- When a wire is dissolved electrically, this lever lets go of two lanyards, and a water sampler's caps snap shut.
- It turns on an 8 mm pin in a slot 9 mm wide. Datum: that pin, x outboard, y up.
- The lanyards are 3 mm braided line, both tied into one hole. They pull inboard at y = -80 with 580 N each. Swinging 30°, the lever must pay out at least 35 mm.
- The wire's loop pulls outboard at y = -150 and should carry at most 650 N. It lies on a plastic thimble with an 8.4 mm square bore, 14 mm long; the wire runs 9.5 mm from the thimble's inner end, and a 2.5 mm cross pin sits 3.5 mm from it.
- During rigging an 8 mm pin at x = 45 takes the load until the wire is drawn up. It must then turn freely over several millimetres of wire length. A stop lies 1.5° outboard.
- Seawater; 10 a year.

The positions give the forces. The wire carries 2 x 580 x 80 / 150 = 620 N, and 30° of swing pays out about 39 mm.

All of it lies in one plane, so I laser-cut the lever from 8 mm stainless 316 plate, which runs in the 9 mm slot. Plate of that thickness also makes the tang for the thimble: cut 8 mm wide, it is square and needs no machining. The holes are drilled for a true bore.

The arms are 24 mm wide. The hardest moment is during rigging, when the pin at 45 mm bears 1,160 x 80 / 45 = 2.1 kN. Beside the inner corner, which has an 8 mm radius, the long arm then sees about 100 MPa, half of yield.

The holding pin's hole is 11 mm. That frees the lever by 1.9° one way, with 1.5° to the stop the other way: 9 mm at the wire. A crew member feels the pin turn and knows that the wire has the load.

The lanyards bear on the rims of their hole and on the arm's inboard edges beside it. Left sharp, these could cut the braided line at 580 N, and a cap would then snap shut without warning, perhaps on a hand. So both rims, and the inboard edges from y = -70 to -90, are rounded to a 2 mm radius after cutting, then polished, with the ends of the rounded edges blended.

CAD program (CadQuery, mm):

```python
"""Trip lever. About its pin, x outboard and y up: a short arm for the cocking pin, and a long one for the lanyards and the burn wire."""

import cadquery as cq

PIN_HOLE = 8.3
LEVER_T = 8
TRIP_W = 24
TRIP_NECK = 14
TRIP_EYE = 80
TRIP_WIRE = 150
COCK_ARM = 45
COCK_WINDOW = 11
TANG_L = 17
THIMBLE_PIN_AT = 3.5
THIMBLE_GROOVE_AT = 9.5
ROLL_PIN_D = 2.5
EYE_ROUND, EYE_EDGE = 2, 20  # radius where the lanyards bear, and the length of inboard edge that has it: polished, with its ends blended

TRIP_THIMBLE = TRIP_WIRE - THIMBLE_GROOVE_AT
LEVER_HOLES = [(0, 0, PIN_HOLE), (COCK_ARM, 0, COCK_WINDOW), (0, -TRIP_EYE, PIN_HOLE), (0, -TRIP_THIMBLE - THIMBLE_PIN_AT, ROLL_PIN_D)]

lever = (
    cq.Workplane("XY")
    .moveTo(-TRIP_W / 2, 0)
    .lineTo(-TRIP_W / 2, -TRIP_EYE - TRIP_W / 2)
    .lineTo(-TRIP_NECK / 2, -TRIP_THIMBLE)
    .lineTo(-LEVER_T / 2, -TRIP_THIMBLE)
    .lineTo(-LEVER_T / 2, -TRIP_THIMBLE - TANG_L)
    .lineTo(LEVER_T / 2, -TRIP_THIMBLE - TANG_L)
    .lineTo(LEVER_T / 2, -TRIP_THIMBLE)
    .lineTo(TRIP_NECK / 2, -TRIP_THIMBLE)
    .lineTo(TRIP_W / 2, -TRIP_EYE - TRIP_W / 2)
    .lineTo(TRIP_W / 2, -TRIP_W / 2)
    .lineTo(COCK_ARM, -TRIP_W / 2)
    .threePointArc((COCK_ARM + TRIP_W / 2, 0), (COCK_ARM, TRIP_W / 2))
    .lineTo(0, TRIP_W / 2)
    .tangentArcPoint((-TRIP_W / 2, 0), relative=False)
    .close()
    .extrude(LEVER_T)
)
lever = lever.edges(cq.selectors.NearestToPointSelector((TRIP_W / 2, -TRIP_W / 2, LEVER_T / 2))).fillet(8)
lever = lever.faces("<Y").edges("|Z").fillet(2)
for x, y, d in LEVER_HOLES:
    lever = lever.cut(cq.Workplane("XY").center(x, y).circle(d / 2).extrude(LEVER_T))

# both rims of the lanyards' hole
lever = lever.edges("%CIRCLE").filter(lambda e: abs(e.Center().y + TRIP_EYE) < PIN_HOLE).fillet(EYE_ROUND)

# what is rounded off the inboard edges beside it
rounded = cq.Workplane("XY").box(TRIP_W, EYE_EDGE, LEVER_T).edges("|Y").fillet(EYE_ROUND)
corners = (
    cq.Workplane("XY")
    .box(2 * EYE_ROUND, EYE_EDGE, LEVER_T + 2)
    .translate((-TRIP_W / 2, 0, 0))
    .cut(rounded)
    .translate((0, -TRIP_EYE, LEVER_T / 2))
)

result = lever.cut(corners)
```
